Joins a welding robot's roll axis (x) to its wrist, which tilts about y at x = 700. z is up; mm.

- Roll reducer output at x = 247: Ø97, 4 deep, twelve M5 on Ø74 from 15°, Ø4 pin at 0°; cable sleeve flange Ø62 × 3 ahead of it. The reducer's fixed case, Ø142 to x = 233 with screw heads to x = 238 and a Ø115 nose to x = 241, reaches into the root.
- The wrist needs a 126 gap. Its reducer (y = −70) and bearing holder (y = +70) have Ø72 spigots; eight and four M4 on Ø82 from 22.5°, and a Ø4 pin at 0° for the reducer.
- Two motors, 40 square, 122 long, lie across at x = 363 and 410, z = 71. Their plates, 144 × 44, sit on y = ∓80, three M4 each.
- Belts run from there to the wrist at |y| = 98 to 107, under closed covers on y = ±92, ten M4 each.
- An 18 mm torch cable runs along x, bowing up 30. Four 5 mm leads reach the motors through a Ø30 grommet and past an M5 clip.
- 1.3 kN at the wrist, up or down. Dust, spatter. 300 a year.

The cable needs the middle and the wrist needs support on both sides, so the forearm is a fork, open at the front. A bridge behind the fork holds both motors crosswise in one tunnel.

It is sand cast in A356-T6, split on its middle plane, with one core for the fork, the root and the lead chamber. Each prong is a web about 9 mm thick with a rim of 5 to 7 mm round it, which makes the belt room. Below the rim, from the root to about x = 640, each prong also has a solid keel. It is up to some 25 mm thick beside the 9 mm web, so the foundry must feed or chill it, or it will be porous. At x = 560 the two webs are at least 90 mm high. 1.3 kN × 140 mm over some 24 cm³ gives under 10 N/mm², so stiffness and casting set the walls.

The Ø72 seats are bored from both sides. At the root a Ø50 hole passes cable and leads, and the M5 screws are reached from inside the fork. The leads rise through the roof, at x = 306, into a closed chamber. Threaded holes in the prongs hold the casting for milling, and are plugged afterwards to keep the belt rooms shut.

The model, in CadQuery:

```python
"""Forearm."""

import math
import cadquery as cq


def ring(circle, count, start=0.0, at=(0, 0)):
    """Evenly spaced spots on a bolt circle."""
    turns = [math.radians(start + 360 * k / count) for k in range(count)]
    return [(at[0] + circle / 2 * math.cos(t), at[1] + circle / 2 * math.sin(t)) for t in turns]


def box(u0, u1, v0, v1, radius=0):
    """The corners of a rectangle, as (u, v, radius)."""
    return [(u0, v0, radius), (u1, v0, radius), (u1, v1, radius), (u0, v1, radius)]


def belt_centres(belt):
    """The distance between the pulleys at which an endless belt is taut."""
    free = belt.pitch * (belt.teeth - (belt.driver + belt.driven) / 2)
    step = belt.pitch * (belt.driven - belt.driver) / (2 * math.pi)
    return (free + math.sqrt(free**2 - 8 * step**2)) / 4


FOREARM_L = 700  # along x, from the elbow's axis, at x = 0, to the wrist's
NOSE = (FOREARM_L, 0)
PITCH = {4: 0.7}
CLEAR = {5: 5.5}
STOCK = 3  # machining stock on the castings
DRAFT = 1.5
LEAD = 0.6  # lead-in of seats and spigots
SHANK = {4: 5}  # diameter of a locating pin, and how deep it is pressed into its casting


class PIN_HOLE:  # the reamer goes so much deeper than that, and the drill than the reamer
    reamed = 1
    drilled = 1.5


class J4_UNIT:
    out = (97, 2, 25)
    out_spots = ring(74, 12, 15)
    out_pin = (4, ring(74, 1))


class J5_UNIT:
    flange = (93, -9, 0)
    nose = (72, 22)
    m = 4
    spots = ring(82, 8, 22.5, NOSE)
    pin = (4, ring(82, 1, at=NOSE))


PILOT_DEPTH = 4


class J5_BELT:
    pitch = 3
    teeth = 260
    driver = 20
    driven = 40


class J6_BELT:
    pitch = 3
    teeth = 229
    driver = 30
    driven = 30


class BARREL:
    seat = 222


class SLEEVE:
    flange = 62
    thick = 3


PRONG = [(260, 13, 12), (464, 9, 220), (638, -25, 60), (682, -58, 50), (758, -58, 57), (758, 58, 57), (656, 58, 90), (473, 107, 160), (327, 110, 40), (256, 77, 12)]


class FORK:
    gap = 63
    floor = 72
    seat = 70
    rim = 92
    wall = 6
    bridge = 462
    roof = 44
    plate = 80


KEEL = [(250, -48, 58, 70), (278, -52, 70, 84), (335, -40, 84, 89), (420, -30, 84, 89), (510, -31, 74, 89), (600, -39, 54, 87), (668, -46, 40, 76)]  # x, low, high, half


class ROOT:
    r = 76
    back = 225
    skirt = 144
    seat = 262
    bore = 50


WRIST_MOTOR_Z = 71
LEAD_CLIP_AT = (280, -14)


class ROOF_GROMMET:  # it closes the leads' way to the motors
    at = (306, 0)
    d = 30


J5_MOTOR_AT, J6_MOTOR_AT = [(FOREARM_L - math.sqrt(belt_centres(b) ** 2 - WRIST_MOTOR_Z**2), WRIST_MOTOR_Z) for b in (J5_BELT, J6_BELT)]


class MOTOR_PLATE:
    long = 144
    slots = [(-64, -12), (-64, 12), (64, 0)]
    travel = 5


class TUNNEL:
    x = (J5_MOTOR_AT[0] + J6_MOTOR_AT[0]) / 2
    long = 106
    high = 46


class COVER:
    screws = 8.5
    inset = 2


COVER_SPOTS = (10, 109, 196, 290, 369, 658, 736, 818, 909, 1038)  # along the rim, from its lower rear corner
HOLDER_SCREWS = J5_UNIT.spots[::2]


def bends(corners, inset=0.0):
    """An outline moved in by inset: for each corner, where its arc starts, passes and ends."""
    pts = [cq.Vector(c[0], c[1]) for c in corners]
    hand = math.copysign(1, sum(a.cross(b).z for a, b in zip(pts, pts[1:] + pts[:1])))
    arcs = []
    for k, corner in enumerate(corners):
        a, b = (pts[k] - pts[k - 1]).normalized(), (pts[(k + 1) % len(pts)] - pts[k]).normalized()
        turn = math.atan2(a.cross(b).z, a.dot(b))
        left = cq.Vector(-a.y - b.y, a.x + b.x).normalized()
        tip = pts[k] + left * (hand * inset / math.cos(turn / 2))
        r = max(corner[2] - inset * hand * math.copysign(1, turn), 1) if corner[2] else 0
        run = r * math.tan(abs(turn) / 2)
        arcs.append((tip - a * run, tip + left * math.copysign(r / math.cos(turn / 2) - r, turn), tip + b * run))
    return arcs


def rim(corners, level, inset=0.0):
    """An outline of (x, z, radius) corners at y = level."""
    arcs = [[cq.Vector(p.x, level, p.y) for p in arc] for arc in bends(corners, inset)]
    edges = []
    for arc, after in zip(arcs, arcs[1:] + arcs[:1]):
        if (arc[0] - arc[2]).Length > 1e-6:
            edges.append(cq.Edge.makeThreePointArc(*arc))
        edges.append(cq.Edge.makeLine(arc[2], after[0]))
    return cq.Wire.assembleEdges(edges)


def stepped(corners, steps):
    """An outline lofted through (level, inset) steps."""
    return cq.Workplane(obj=cq.Solid.makeLoft([rim(corners, level, inset) for level, inset in steps], True))


def drafted(corners, start, end, widest, inset=0.0, angle=DRAFT):
    """A block that narrows both ways from its widest level."""
    levels = sorted({start, end, *([widest] if min(start, end) < widest < max(start, end) else [])})
    return stepped(corners, [(v, inset + abs(v - widest) * math.tan(math.radians(angle))) for v in levels])


def boss(at, radius, root, end, angle=2):
    """A round boss along y that narrows from its root to its end."""
    high = abs(end - root)
    wide = radius + high * math.tan(math.radians(angle))
    return cq.Solid.makeCone(wide, radius, high, cq.Vector(at[0], root, at[1]), cq.Vector(0, math.copysign(1, end - root), 0))


def section(x, low, high, half, slope):
    """The outline across X at x, between an ellipse and a square. Both halves lean in from the middle by slope, the draft."""
    z, tall, power, edges = (low + high) / 2, (high - low) / 2, 2.5, []
    lean = min(slope * half, 0.6 * tall)
    for side in (-half, half):
        fine = []
        for k in range(401):
            t = k * math.pi / 400
            r = abs(math.sin(t)) ** (2 / power) if 0 < k < 400 else 0
            fine.append(cq.Vector(x, side * r, z + (tall - lean * r) * math.copysign(abs(math.cos(t)) ** (2 / power), math.cos(t))))
        run = [0.0]
        for a, b in zip(fine, fine[1:]):
            run.append(run[-1] + (b - a).Length)
        points = [fine[0]]
        for k in range(1, 12):
            s = run[-1] * k / 12
            i = max(j for j, length in enumerate(run) if length <= s)
            points.append(fine[i] + (fine[i + 1] - fine[i]) * ((s - run[i]) / (run[i + 1] - run[i])))
        points.append(fine[-1])
        ways = [cq.Vector(0, way * side, -lean).normalized() * (run[-1] / 12) for way in (1, -1)]
        edges.append(cq.Edge.makeSpline(points, tangents=ways, parameters=list(range(13)), scale=False))
    return cq.Wire.assembleEdges(edges)


def even(rows):
    """Rows at even steps, on curves that pass through the given ones and never overshoot them: a loft through uneven sections bulges."""
    steps = [math.hypot(b[0] - a[0], max(abs(v - u) for u, v in zip(a[1:], b[1:]))) for a, b in zip(rows, rows[1:])]
    rates = [[(v - u) / h for u, v in zip(a, b)] for a, b, h in zip(rows, rows[1:], steps)]
    slopes = [rates[0], *([2 * p * q / (p + q) if p * q > 0 else 0 for p, q in zip(a, b)] for a, b in zip(rates, rates[1:])), rates[-1]]
    out, count = [], min(max(round(sum(steps) / 15), 20), 40)
    for i in range(count):
        s, k = i * sum(steps) / (count - 1), 0
        while k < len(steps) - 1 and s > steps[k]:
            s, k = s - steps[k], k + 1
        t, h = s / steps[k], steps[k]
        out.append([(1 + 2 * t) * (1 - t) ** 2 * a + t * (1 - t) ** 2 * h * p + t * t * (3 - 2 * t) * b + t * t * (t - 1) * h * q
                    for a, b, p, q in zip(rows[k], rows[k + 1], slopes[k], slopes[k + 1])])
    return out


def body(rows):
    """A smooth solid along X through rows (x, low, high, half)."""
    rows = even(rows)
    near = [(rows[max(k - 1, 0)], rows[min(k + 1, len(rows) - 1)]) for k in range(len(rows))]
    steep = [min(math.hypot(1, max(abs(b[1] - a[1]), abs(b[2] - a[2])) / (b[0] - a[0])), 4) for a, b in near]
    return cq.Workplane(obj=cq.Solid.makeLoft([section(*r, math.tan(math.radians(DRAFT)) * s) for r, s in zip(rows, steep)]))


screw_line = rim(PRONG, 0, COVER.screws)
COVER_SCREWS = [(round(p.x, 1), round(p.z, 1)) for p in [screw_line.positionAt(s / screw_line.Length()) for s in COVER_SPOTS]]
OUTPUT_X = BARREL.seat + J4_UNIT.out[2]


def forearm_skin():
    top, z = FORK.rim + STOCK, WRIST_MOTOR_Z
    root = (
        cq.Workplane("YZ", origin=(ROOT.back - 6, 0, 0))
        .circle(ROOT.r)
        .extrude(ROOT.seat - ROOT.back + 12)
        .faces(">X")
        .edges()
        .fillet(6)
    )
    skin = drafted(PRONG, -top, top, 0, angle=1.2).union(body(KEEL)).union(root)
    plate = box(TUNNEL.x - MOTOR_PLATE.long / 2, TUNNEL.x + MOTOR_PLATE.long / 2, z - 28, z + 45, 6)
    tunnel = box(TUNNEL.x - TUNNEL.long / 2, TUNNEL.x + TUNNEL.long / 2, z - TUNNEL.high / 2, z + TUNNEL.high / 2, 5)
    for way in (1, -1):
        # the belt pocket
        pocket = drafted(PRONG, way * (top + 1), way * FORK.floor, way * top, inset=COVER.inset + FORK.wall - 1, angle=3)
        for at in COVER_SCREWS:
            pocket = pocket.cut(boss(at, 6, way * (FORK.floor - 1), way * (top + 2), angle=3))
        pocket = pocket.cut(drafted(plate, way * (FORK.floor - 1), way * (FORK.plate + 2), way * (FORK.floor - 1), angle=3))
        skin = (
            skin.cut(pocket)
            .cut(stepped(tunnel, [(0, 1.2), (way * (top + 1), -1)]))
            .cut(boss(NOSE, J5_UNIT.nose[0] / 2 - STOCK - 2, way * (FORK.floor + 1), way * (FORK.gap - 1)))
        )
    return skin


def forearm_room():
    gap, mouth = FORK.gap, ROOT.skirt / 2 - STOCK
    room = (
        cq.Workplane("YZ", origin=(ROOT.seat + 2, 0, (FORK.roof - 110) / 2))
        .rect(2 * gap, FORK.roof + 110)
        .extrude(FORK.bridge + 20 - ROOT.seat - 2)
        .edges("|X")
        .fillet(16)
    )
    fork = (
        cq.Workplane("XY", origin=((FORK.bridge + FOREARM_L + 90) / 2, 0, -110))
        .rect(FOREARM_L + 90 - FORK.bridge, 2 * gap)
        .extrude(250)
        .edges("|Z")
        .fillet(22)
    )
    back = cq.Workplane("YZ", origin=(ROOT.back - 30, 0, 0))
    skirt = back.circle(mouth).extrude(OUTPUT_X - 7 - ROOT.back + 30).faces(">X").edges().fillet(3)
    neck = back.circle(ROOT.bore / 2 - STOCK).extrude(ROOT.seat + 8 - ROOT.back + 30)
    # the chamber for the motors' leads, and their way in from the fork
    outline = [(272, FORK.roof + 6, 5), (TUNNEL.x - 45, FORK.roof + 6, 0), (TUNNEL.x - 45, 92, 0), (312, 92, 20), (272, 74, 6)]
    chamber = cq.Workplane(obj=cq.Solid.extrudeLinear(rim(outline, -gap + 6), [], cq.Vector(0, 2 * gap - 12, 0)))
    way_in = cq.Workplane("XY", origin=(*ROOF_GROMMET.at, FORK.roof - 2)).circle(ROOF_GROMMET.d / 2).extrude(10)
    return room.union(fork).union(skirt.union(neck)).union(chamber).union(way_in)


def prong_cuts(part, way):
    """Machines the prong on the +Y (way = 1) or the -Y side (way = -1)."""

    def level(y, x=0, z=0):
        return cq.Workplane("XZ", origin=(x, way * y, z))

    z = WRIST_MOTOR_Z
    half = MOTOR_PLATE.long / 2 + MOTOR_PLATE.travel + 2
    nose = J5_UNIT.nose[0] / 2
    part = (
        part.cut(level(FORK.rim, (248 + 765) / 2, (116 - 64) / 2).rect(765 - 248, 116 + 64).extrude(-way * (STOCK + 2)))
        .cut(level(FORK.plate, TUNNEL.x, z).rect(2 * half, 46).extrude(-way * 3).edges("|Y").fillet(5))
        .cut(level(FORK.floor + 1, *NOSE).circle(J5_UNIT.flange[0] / 2 + 1).extrude(way * (FORK.floor + 1 - FORK.seat)))
        .cut(level(FORK.seat, *NOSE).circle(nose).extrude(way * (FORK.seat - FORK.gap)))
        .cut(cq.Solid.makeCone(nose + LEAD, nose, LEAD, cq.Vector(FOREARM_L, way * FORK.seat, 0), cq.Vector(0, -way, 0)))
    )
    plate_slots = [(TUNNEL.x + way * u, z + v) for u, v in MOTOR_PLATE.slots]
    for spots, top, depth in ((COVER_SCREWS, FORK.rim, 11), (plate_slots, FORK.plate, 10)):
        part = part.cut(level(top).pushPoints(spots).circle(4 / 2).extrude(way * depth))
        part = part.cut(level(top).pushPoints(spots).circle((4 - PITCH[4]) / 2).extrude(way * (depth + 3 * PITCH[4])))
    screws = J5_UNIT.spots if way < 0 else HOLDER_SCREWS
    part = part.cut(level(FORK.seat).pushPoints(screws).circle(J5_UNIT.m / 2).extrude(way * (FORK.seat - FORK.gap)))
    return part.cut(level(FORK.floor).pushPoints([(330, 27), (520, 30), (620, 15)]).circle(8 / 2).extrude(way * (FORK.floor - FORK.gap + 2)))


def root_cuts(part):
    pilot = OUTPUT_X - PILOT_DEPTH
    pin, pin_spots = J4_UNIT.out_pin
    reamed = SHANK[pin] + PIN_HOLE.reamed
    centre = [(0, 0)]
    for spots, d, top, floor in (
        (centre, 2 * ROOT.r + 20, ROOT.back - 7, ROOT.back),
        (centre, ROOT.skirt, ROOT.back, pilot),
        (centre, J4_UNIT.out[0], pilot, OUTPUT_X),
        (centre, SLEEVE.flange + 0.2, OUTPUT_X, OUTPUT_X + SLEEVE.thick),
        (centre, ROOT.bore, OUTPUT_X + SLEEVE.thick, ROOT.seat + 2),
        (centre, 85, ROOT.seat, ROOT.seat + 6),
        (J4_UNIT.out_spots, CLEAR[5], OUTPUT_X, ROOT.seat),
        (pin_spots, pin, OUTPUT_X, OUTPUT_X + reamed),
        (pin_spots, pin - 0.2, OUTPUT_X, OUTPUT_X + reamed + PIN_HOLE.drilled),
    ):
        part = part.cut(cq.Workplane("YZ", origin=(top, 0, 0)).pushPoints(spots).circle(d / 2).extrude(floor - top))
    seat = J4_UNIT.out[0] / 2
    return part.cut(cq.Solid.makeCone(seat + LEAD, seat, LEAD, cq.Vector(pilot, 0, 0), cq.Vector(1, 0, 0)))


forearm = forearm_skin().cut(forearm_room())
forearm = prong_cuts(forearm, 1)
forearm = prong_cuts(forearm, -1)
forearm = forearm.cut(
    cq.Workplane("XZ", origin=(0, -FORK.gap, 0)).pushPoints(J5_UNIT.pin[1]).circle(J5_UNIT.pin[0] / 2).extrude(FORK.seat - FORK.gap)
)
forearm = root_cuts(forearm)
forearm = forearm.cut(cq.Workplane("XY", origin=(*LEAD_CLIP_AT, FORK.roof)).circle(5 / 2).extrude(FORK.wall))

result = forearm
```
